Inner chassis of a 10 kg sand rover; one a year. Millimetres: x from the middle, y behind the nose, z above ground.
- Wheel drives: walls' outer faces x ±86; axles y 125, 383, z 56; boss 12, flange 52; M3 at (y, z) offsets (±15.5, 7), (±7.75, 20.4). A wheel puts 49 N 32 outside the wall, and 34 N sideways at the ground.
- Seats at z 134. Captive M4: x ±98, y 40, 88, 156, 266, 420, 470.
- M4 from below: shell x ±149.5, y 152, 229, 306, 383, adjustable sideways; arms x ±125, ±147, y 104.5, 127.5; tank x 98, 122, y 214, 294.
- M3 from below: valves x −134, −94, y 203, 227.
- Floor: compressor M3 x ±16, y 177, 247; battery, captive M4 x ±53, y 320.
- Hose grommets 12: x ±148, y 86.
- Sloping end plates, 122 long: 3 mm rivets 14, 60, 104 up, 11 in.
- Shell inside: x ±158.8, y 1.2 to 493.8. Clearance 25.

Drives on two walls, seats on two ledges and a battery on a floor make a hat-shaped channel. One sheet of 2 mm 5052 gives it with four folds of 2 mm inside radius, and no weld can pull the axles out of line.

A wheel's 49 N, 33 mm from the middle of the wall, and 34 N sideways, 56 mm below the axle, make 3,520 N mm. In a 52 mm strip less the 12.2 mm boss hole that is about 133 MPa, against a yield near 190.

The floor lies at 30 mm. The wings run out to ±157 mm and are 489 mm long, which leaves 1.8 mm to the shell's inner faces and keeps most sand out. The floor is only 337 mm long, so both ends slope at about 52° for the end plates.

The shell's holes are 7 mm slots, which take up the scatter of folds and welds. The wings are folded first, then the walls. The blank is too large for the tumbler, so its edges are broken 0.3 mm by hand.

The part in CadQuery (millimetres):

```python
"""Tub."""

from math import atan2, cos, hypot, radians, sin
import cadquery as cq

SIDES = (-1, 1)  # right, left
CLEAR = {2: 2.4, 3: 3.4, 4: 4.5, 5: 5.5}  # ISO 273 medium
SHELL_SLOT = 7
CLINCH_HOLE = {3: 4.2, 4: 5.4}
RIVET_HOLE = 3.2
BEND_R = 2
EDGE_BREAK = 0.3  # the large sheets are deburred by hand, on both faces; small holes stay square, as clinch nuts need
HULL_L = 495
SHELL_SCREWS = [(149.5, y) for y in (152, 229, 306, 383)]
TUB_T, TUB_W, FLOOR_Z, WING_Z, WING_X = 2, 172, 30, 134, 157
TUB_Y, FLOOR_L, WING_L = HULL_L / 2, 337, HULL_L - 6  # the wings end 1.8 short of the shell all round; with the end plates they keep most sand out
WALL_LOW, WALL_HIGH = FLOOR_Z + TUB_T + BEND_R, WING_Z - TUB_T - BEND_R
END_ANGLE = atan2(WALL_HIGH - WALL_LOW, (WING_L - FLOOR_L) / 2)
END_RIVETS = (14, 60, 104)
END_RIVET_UP = 11
PLATE_SCREW_X = 98
BRIDGE_Y = (40, 88)
TRAY_Y = (156, 266)
SHELF_Y = (420, 470)
BATTERY_Y = 320
TIE_X = 53
PUMP_Y = 212
PUMP_FEET = (32, 70)
TANK_X = 110
TANK_Y = 254
TANK_FEET = (24, 80)
VALVES_X = -114
VALVES_Y = 215
VALVES_FEET = (40, 24)
TYRE_D = 112
AXLES = (125, 383)
AXLE_Z = TYRE_D / 2
MOTOR_OFFSET = 7
MOTOR_PCD = 31
MOTOR_BOSS = 12
MOTOR_HOLES = [(MOTOR_OFFSET + MOTOR_PCD / 2 * cos(radians(a)), MOTOR_PCD / 2 * sin(radians(a))) for a in (-90, -30, 30, 90)]
PIVOT_Y = 116
HOUSING_FEET = (22, 23)
HOUSING_FEET_X = 136
HOSE_HOLE = 12
HOSE_HOLE_AT = (148, 86)


def corners(across, along):
    return [(i * across / 2, j * along / 2) for j in (-1, 1) for i in (-1, 1)]


FRONT_END = cq.Plane(origin=(0, TUB_Y - FLOOR_L / 2, WALL_LOW), xDir=(1, 0, 0), normal=(0, sin(END_ANGLE), cos(END_ANGLE)))
PLATE_SCREWS = [(s * PLATE_SCREW_X, y) for y in (*BRIDGE_Y, *TRAY_Y, *SHELF_Y) for s in SIDES]
HOUSING_SCREWS = [(s * (HOUSING_FEET_X + x), PIVOT_Y + y) for s in SIDES for x, y in corners(*HOUSING_FEET)]
TANK_SCREWS = [(TANK_X + x, TANK_Y + y) for x, y in corners(*TANK_FEET)]
VALVE_SCREWS = [(VALVES_X + x, VALVES_Y + y) for x, y in corners(*VALVES_FEET)]
PUMP_SCREWS = [(x, PUMP_Y + y) for x, y in corners(*PUMP_FEET)]

front_rivets = [FRONT_END.toWorldCoords((0, -y, END_RIVET_UP)) for y in END_RIVETS]
END_RIVET_PLACES = [(p.y, p.z) for p in front_rivets] + [(2 * TUB_Y - p.y, p.z) for p in front_rivets]
SHELL_FEET = [(s * x, y) for s in SIDES for x, y in SHELL_SCREWS]

wall = TUB_W / 2
line = [(-WING_X, WING_Z), (TUB_T - wall, WING_Z), (TUB_T - wall, FLOOR_Z + TUB_T), (wall - TUB_T, FLOOR_Z + TUB_T), (wall - TUB_T, WING_Z), (WING_X, WING_Z)]
under = [(-WING_X, WING_Z - TUB_T), (-wall, WING_Z - TUB_T), (-wall, FLOOR_Z), (wall, FLOOR_Z), (wall, WING_Z - TUB_T), (WING_X, WING_Z - TUB_T)]
tub = (
    cq.Workplane("XZ", origin=(0, TUB_Y + WING_L / 2, 0))
    .polyline([*line, *under[::-1]])
    .close()
    .extrude(WING_L)
)

# the bends, inside and outside
for s in SIDES:
    for x, z, r in (
        (wall - TUB_T, WING_Z, BEND_R + TUB_T),
        (wall, WING_Z - TUB_T, BEND_R),
        (wall - TUB_T, FLOOR_Z + TUB_T, BEND_R),
        (wall, FLOOR_Z, BEND_R + TUB_T),
    ):
        tub = tub.edges(cq.selectors.NearestToPointSelector((s * x, TUB_Y, z))).fillet(r)

# the edges of the sheet's outline, on both of its faces
tub = (
    tub.faces("<X or >X or <Y or >Y")
    .edges()
    .filter(lambda e: abs(e.Length() - TUB_T) > 0.01)
    .chamfer(EDGE_BREAK)
)

for end in (-1, 1):
    low, high = TUB_Y + end * FLOOR_L / 2, TUB_Y + end * WING_L / 2
    tub = tub.cut(
        cq.Workplane("YZ", origin=(-wall - 1, 0, 0))
        .polyline([(low, 0), (low, WALL_LOW), (high, WALL_HIGH), (high, 0)])
        .close()
        .extrude(2 * (wall + 1))
    )
    # both edges of the floor's end and of each wall's slope
    x = wall - TUB_T - BEND_R
    for r in (BEND_R, BEND_R + TUB_T):
        k = r * cos(radians(45))
        rim = (
            cq.Workplane("XZ", origin=(0, low, 0))
            .moveTo(-x - r, WALL_LOW)
            .threePointArc((-x - k, WALL_LOW - k), (-x, WALL_LOW - r))
            .lineTo(x, WALL_LOW - r)
            .threePointArc((x + k, WALL_LOW - k), (x + r, WALL_LOW))
            .wire()
        )
        tub = tub.cut(
            cq.Workplane("XY", origin=(-x - r, low, WALL_LOW))
            .polygon(4, 2 * EDGE_BREAK)
            .sweep(rim)
        )
    slope = (0, high - low, WALL_HIGH - WALL_LOW)
    for s in SIDES:
        for edge_x in (wall, wall - TUB_T):
            tub = tub.cut(
                cq.Workplane(cq.Plane(origin=(s * edge_x, low, WALL_LOW), xDir=(1, 0, 0), normal=slope))
                .polygon(4, 2 * EDGE_BREAK)
                .extrude(hypot(*slope) + TUB_T)
            )

# holes through both walls
tub = (
    tub.copyWorkplane(cq.Workplane("YZ", origin=(-wall, 0, 0)))
    .pushPoints([(y, AXLE_Z) for y in AXLES])
    .circle((MOTOR_BOSS + 0.2) / 2)
    .cutBlind(2 * wall)
    .pushPoints([(y + across, AXLE_Z + up) for y in AXLES for up, across in MOTOR_HOLES])
    .circle(CLEAR[3] / 2)
    .cutBlind(2 * wall)
    .pushPoints(END_RIVET_PLACES)
    .circle(RIVET_HOLE / 2)
    .cutBlind(2 * wall)
)

# holes in the wings
tub = (
    tub.copyWorkplane(cq.Workplane("XY", origin=(0, 0, WING_Z)))
    .pushPoints(PLATE_SCREWS)
    .circle(CLINCH_HOLE[4] / 2)
    .cutBlind(-TUB_T)
    .pushPoints(SHELL_FEET)
    .slot2D(SHELL_SLOT, CLEAR[4])
    .cutBlind(-TUB_T)
    .pushPoints(HOUSING_SCREWS + TANK_SCREWS)
    .circle(CLEAR[4] / 2)
    .cutBlind(-TUB_T)
    .pushPoints(VALVE_SCREWS)
    .circle(CLEAR[3] / 2)
    .cutBlind(-TUB_T)
    .pushPoints([(s * HOSE_HOLE_AT[0], HOSE_HOLE_AT[1]) for s in SIDES])
    .circle(HOSE_HOLE / 2)
    .cutBlind(-TUB_T)
)

# holes in the floor
tub = (
    tub.copyWorkplane(cq.Workplane("XY", origin=(0, 0, FLOOR_Z)))
    .pushPoints(PUMP_SCREWS)
    .circle(CLEAR[3] / 2)
    .cutBlind(TUB_T)
    .pushPoints([(s * TIE_X, BATTERY_Y) for s in SIDES])
    .circle(CLINCH_HOLE[4] / 2)
    .cutBlind(TUB_T)
)

result = tub
```
